This is the fixed half of a lamp's tilt joint, 20,000 a year. Distances are from the pivot. The arm, threaded M10 x 1, ends at 12.5 mm, and an M2.5 screw locks it at 15 mm. The turning half is a dish of 19 mm, 16 mm inside, with a 7.2 mm bore, on a 0.5 mm friction ring. Its outer face lies 8.5 mm from our rim. On it sits a washer 1.5 mm thick, with a 4.7 mm square hole, which must not turn. An M3 screw from behind runs in a thread in our half, and a wing key locked on its front end turns it and tightens the joint. Two ribs in the turning half, 138 degrees apart, reach to 3 mm from our rim, and must stop the tilt after 90 degrees under 7.1 N m. Two 2.4 mm cores pass through from the arm, on the side of the pivot away from the stop.

The wires need a hollow joint, so this half is a dish 19 mm across with a 16 mm room, 5.5 mm deep. I die cast it in zinc, pulled along the pivot, with the stem on the parting.

A 7 mm post is the other half's journal. It ends in a 4.5 mm square that keeps the washer from turning. The post's shoulder stops 0.4 mm below the other half's face, so the washer clamps the dish and not the post.

The stop is a vane 48 degrees wide, which between ribs 138 degrees apart leaves 90 of tilt. At about 6 mm radius, 7.1 N m puts 1.2 kN on it, so it is tied to post, floor and wall. The cores pass opposite, through a cast way with rounded mouths.

The stem's 8 mm thread takes 7.5 mm of arm. A band of 13 mm strengthens its mouth, and a boss carries the side screw.

CAD program (CadQuery, mm):

```python
"""Arm knuckle. The rear half: pivot along Z, socket for the arm along +Y."""

import math
import cadquery as cq

THREAD_D = 10
THREAD_P = 1
DRAFT = 2  # degrees, on the dish's walls and the vane; the post and the wire way have half of it
LEAN = math.tan(math.radians(DRAFT))
DRILL_POINT = 0.6  # height of a 118 degree point over its radius
ARM_THREAD = 8
DISH_D = 19
DISH_T, DISH_ROOM_D, DISH_DEEP, DISH_GAP = 8, 16, 5.5, 0.4
WAY_D, MOUTH_R, RIM_R = 8.5, 1, 0.3  # the stem's cast wire way; every edge that the cores pass is rounded
POST_D = 7
SQUARE = 4.5
SQUARE_R = 0.8
KEYED_T = 1.5
VANE_AT = 152
VANE_ARC = 48
STEM_D, STEM_BAND_D, STEM_BAND_H = 12, 13, 3
STEM_TOP, STEM_ROOT_D, SIDE_AT = 20, 14.5, 15
ARM_TIP = 12.5  # give or take half a turn, to bring the pivot level
SIDE_BOSS_D = 6
SIDE_BOSS_L = 9.5
SIDE_SCREW_D = 2.5
PIVOT_D = 3
PIVOT_THREAD = 9
PIVOT_HOLE = 3.2
FRICTION_T = 0.5
FACE_Z = FRICTION_T + DISH_T  # of the front half
POST_TOP = FACE_Z + KEYED_T - DISH_GAP


def turned(outline):
    """The solid that an outline of (radius, height, corner radius) sweeps about Z."""
    points = [point[:2] for point in outline]
    half = cq.Sketch().polygon(points + points[:1])
    for r, z, corner in [point for point in outline if any(point[2:])]:
        half = half.vertices(cq.selectors.NearestToPointSelector((r, z, 0))).fillet(corner).reset()
    return cq.Workplane("XZ").placeSketch(half).revolve(360, (0, 0, 0), (0, 1, 0))


def sector(inner_d, outer_d, start, end, height):
    """A drafted, rounded part of a ring between two angles, standing on the floor of a dish; its sizes hold at the rim's plane."""

    def at(d, angle):
        return d / 2 * math.cos(math.radians(angle)), d / 2 * math.sin(math.radians(angle))

    middle = (start + end) / 2
    return (
        cq.Workplane("XY", origin=(0, 0, -DISH_DEEP))
        .moveTo(*at(inner_d, start))
        .lineTo(*at(outer_d, start))
        .threePointArc(at(outer_d, middle), at(outer_d, end))
        .lineTo(*at(inner_d, end))
        .threePointArc(at(inner_d, middle), at(inner_d, start))
        .close()
        .offset2D(DISH_DEEP * LEAN, "intersection")
        .extrude(height, taper=DRAFT)
        .edges("not <Z")
        .fillet(0.5)
    )


def tapped(d, pitch, depth):
    """A blind tapped hole along +Z: the thread, 1.5 pitches of core hole and the drill's point."""
    core, bottom = (d - pitch) / 2, depth + 1.5 * pitch
    return turned([(0, 0), (d / 2, 0), (d / 2, depth), (core, depth), (core, bottom), (0, bottom + DRILL_POINT * core)])


def wire_way(d, top, end=5):
    """The tapered core of a stem along +Y, d across at its top."""
    core = turned([(0, end), (d / 2 - (top - end) * LEAN / 2, end), (d / 2, top), (0, top)])
    return core.rotate((0, 0, 0), (1, 0, 0), -90)


def knuckle_half(stem, way):
    """A hollow dish below the XY plane, with the stem and its wire way along +Y."""
    # room for the other half
    room = cq.Workplane("XY").circle(DISH_D / 2 + DISH_GAP).extrude(STEM_D, taper=-DRAFT)
    inside = cq.Workplane("XY").circle(DISH_ROOM_D / 2 + MOUTH_R).extrude(DISH_T, both=True)
    neck = stem.cut(room).cut(inside).cut(way)
    half = (
        turned([(0, -DISH_DEEP), (DISH_ROOM_D / 2 - DISH_DEEP * LEAN, -DISH_DEEP, 0.4), (DISH_ROOM_D / 2, 0), (DISH_D / 2, 0), (DISH_D / 2 - DISH_T * LEAN, -DISH_T, 1.2), (0, -DISH_T)])
        .cut(way)
        # the way's mouth in the inner wall
        .edges(cq.selectors.BoxSelector((-4, 6, -5), (4, DISH_ROOM_D / 2, -0.1)))
        .fillet(MOUTH_R)
        # the inner edge of the rim
        .faces(">Z")
        .edges(cq.selectors.RadiusNthSelector(0))
        .fillet(RIM_R)
    )
    return half.union(neck)


machined = True

band, vane = STEM_TOP - STEM_BAND_H, (VANE_AT - VANE_ARC / 2, VANE_AT + VANE_ARC / 2)
side = cq.Workplane("YZ", origin=(0, SIDE_AT, 0))
stem = (
    turned([(0, 5), (STEM_ROOT_D / 2, 5), (STEM_D / 2, ARM_TIP), (STEM_D / 2, band), (STEM_BAND_D / 2, band, 0.4), (STEM_BAND_D / 2, STEM_TOP, 0.4), (0, STEM_TOP)])
    .rotate((0, 0, 0), (1, 0, 0), -90)
    .union(side.circle(SIDE_BOSS_D / 2).extrude(SIDE_BOSS_L))
)

shoulder = FACE_Z - DISH_GAP
root = POST_D / 2 + (shoulder + DISH_DEEP) * LEAN / 2
post = turned([(0, -DISH_DEEP), (root + 1, -DISH_DEEP), (root, 1 - DISH_DEEP, 1), (POST_D / 2, shoulder), (0, shoulder)])
key = (
    cq.Workplane("XY", origin=(0, 0, shoulder))
    .rect(SQUARE, SQUARE)
    .extrude(POST_TOP - shoulder)
    .edges("|Z")
    .fillet(SQUARE_R)
)
knuckle = (
    knuckle_half(stem, wire_way(WAY_D, STEM_TOP))
    .union(post)
    .union(key)
    .union(sector(PIVOT_HOLE + 1, DISH_ROOM_D - 2 * DISH_GAP, *vane, 2 * DISH_DEEP))
    .union(sector(PIVOT_HOLE + 2, DISH_ROOM_D + 1.6, *vane, DISH_DEEP - DISH_GAP))  # ties the vane to the wall
)
if machined:
    knuckle = (
        knuckle
        .cut(cq.Workplane("XY").circle(PIVOT_D / 2).extrude(2 * POST_TOP, both=True))
        .cut(cq.Workplane("XY", origin=(0, 0, PIVOT_THREAD - DISH_T)).circle(PIVOT_HOLE / 2).extrude(POST_TOP))
        .cut(tapped(THREAD_D, THREAD_P, ARM_THREAD).rotate((0, 0, 0), (1, 0, 0), 90).translate((0, STEM_TOP, 0)))
        .cut(cq.Workplane("YZ", origin=(0, SIDE_AT, 0)).circle(SIDE_SCREW_D / 2).extrude(SIDE_BOSS_L))
    )

result = knuckle
```
